Twelve suction cups lift cartons of up to 14 kg and 500 x 180 mm or more, and one part must hold them and share a vacuum of 0.6 bar among them without standing out past the carton. The cups have G1/4 studs 6 mm long and sit below in two rows 74 mm apart, at a pitch of 75 mm. From the same centre, a mounting plate lies 64 mm above the cups' shoulders and offers six M5 screws at x 0 and ±105, y ±52; two G1/4 air fittings enter from above on the centreline at x −142 and −172. Removable 6 mm plates, 116 x 64 mm, close the ends for cleaning. It hangs at the end of a robot arm, so every gram counts against the payload; 200 a year.

A hollow 6063-T6 extrusion is both beam and vacuum chamber, so the cups need no hoses of their own. One die gives the whole section; after that the body is sawn to 458 mm and its ends and ports are milled.

Walls are 2.5 mm to save mass. The widest free span, between the two cup rows, is 54 mm. Under 0.6 bar it sees about 0.06 × 54² / (2 × 2.5²) = 14 MPa.

That wall is too thin for G1/4 threads. Three inner pads, each 20 mm wide, thicken it to 6 mm along the two cup rows and the line of air fittings, which matches the studs.

A 12 mm square boss in each corner takes the end plates' M5 screws lengthwise and the mounting plate's from above. The upper holes are blind, so they can't leak. The open ends let dust from the cartons be cleaned out.

CAD program (CadQuery, mm):

```python
"""Gripper body. z = 0 is the robot arm's tool face, 157 mm above the body's top; the cups' shoulders lie at z = -221."""

import cadquery as cq

PITCH = {5: 0.8}
STEM_LENGTH = 152
SADDLE_W = 5
SADDLE_PITCH = 210
BODY_LENGTH, BODY_WIDTH, BODY_HEIGHT = 458, 116, 64
BODY_SIDE, BODY_WALL, BODY_PAD, BODY_BOSS, BODY_CORNER = 2.5, 2.5, (20, 6), 12, 3   # pads run under the ports
CUPS = 6
CUP_PITCH = 75
CUP_ROWS = 74
G_QUARTER = 13.16
VACUUM_PORT_X, SENSE_PORT_X = -142, -172

SADDLE_Z = -STEM_LENGTH
BODY_Z = SADDLE_Z - SADDLE_W
CUP_Z = BODY_Z - BODY_HEIGHT
BODY_MIDDLE = BODY_Z - BODY_HEIGHT / 2
BOSS_Y, BOSS_Z = BODY_WIDTH - BODY_BOSS, BODY_HEIGHT - BODY_BOSS   # pitches of the four screw bosses


def tapped_hole(d, depth, above=1):
    """The shape of a blind tapped hole, down from z = 0. depth is that of the thread."""
    drill_d = round(d - PITCH[d], 1)
    drill_depth = depth + 3 * PITCH[d]
    return (
        cq.Workplane("XZ")
        .polyline([
            (0, above),
            (d / 2, above),
            (d / 2, -depth),
            (drill_d / 2, -depth),
            (drill_d / 2, -drill_depth),
            (0, -drill_depth - 0.3 * drill_d),
        ])
        .close()
        .revolve(360, (0, 0, 0), (0, 1, 0))
        .val()
    )


def screw_holes(workplane, pitch_x, pitch_y, nx, ny, depth):
    """A grid of M5 holes, as solids to cut away."""
    hole = tapped_hole(5, depth)
    return workplane.rarray(pitch_x, pitch_y, nx, ny).eachpoint(lambda place: hole.moved(place), True)


# The extruded vacuum chamber, with a screw boss in each corner.
chamber_section = (
    cq.Sketch()
    .rect(BODY_WIDTH - 2 * BODY_SIDE, BODY_HEIGHT - 2 * BODY_WALL)
    .push([(0, BODY_HEIGHT / 2), (-CUP_ROWS / 2, -BODY_HEIGHT / 2), (CUP_ROWS / 2, -BODY_HEIGHT / 2)])
    .rect(BODY_PAD[0], 2 * BODY_PAD[1], mode="s")
    .reset()
    .rarray(BOSS_Y, BOSS_Z, 2, 2)
    .rect(BODY_BOSS, BODY_BOSS, mode="s")
    .reset()
    .clean()
    .vertices()
    .fillet(1.2)
    .reset()
)
chamber = (
    cq.Workplane("YZ", origin=(0, 0, BODY_MIDDLE))
    .placeSketch(chamber_section)
    .extrude(BODY_LENGTH / 2, both=True)
)

body = (
    cq.Workplane("XY", origin=(0, 0, BODY_MIDDLE))
    .box(BODY_LENGTH, BODY_WIDTH, BODY_HEIGHT)
    .edges("|X")
    .fillet(BODY_CORNER)
    .cut(chamber)
)

top = cq.Workplane("XY", origin=(0, 0, BODY_Z))
bottom = cq.Workplane("XY", origin=(0, 0, CUP_Z))

body = body.cut(screw_holes(top, SADDLE_PITCH / 2, BOSS_Y, 3, 2, 7))

inlets = (
    top.pushPoints([(VACUUM_PORT_X, 0), (SENSE_PORT_X, 0)])
    .circle(G_QUARTER / 2)
    .extrude(-(BODY_PAD[1] + 1))
)
cup_ports = (
    bottom.rarray(CUP_PITCH, CUP_ROWS, CUPS, 2)
    .circle(G_QUARTER / 2)
    .extrude(BODY_PAD[1] + 1)
)
body = body.cut(inlets).cut(cup_ports)

for side in (-1, 1):
    end = cq.Workplane(cq.Plane((side * BODY_LENGTH / 2, 0, BODY_MIDDLE), (0, 1, 0), (side, 0, 0)))
    body = body.cut(screw_holes(end, BOSS_Y, BOSS_Z, 2, 2, 11))

result = body
```
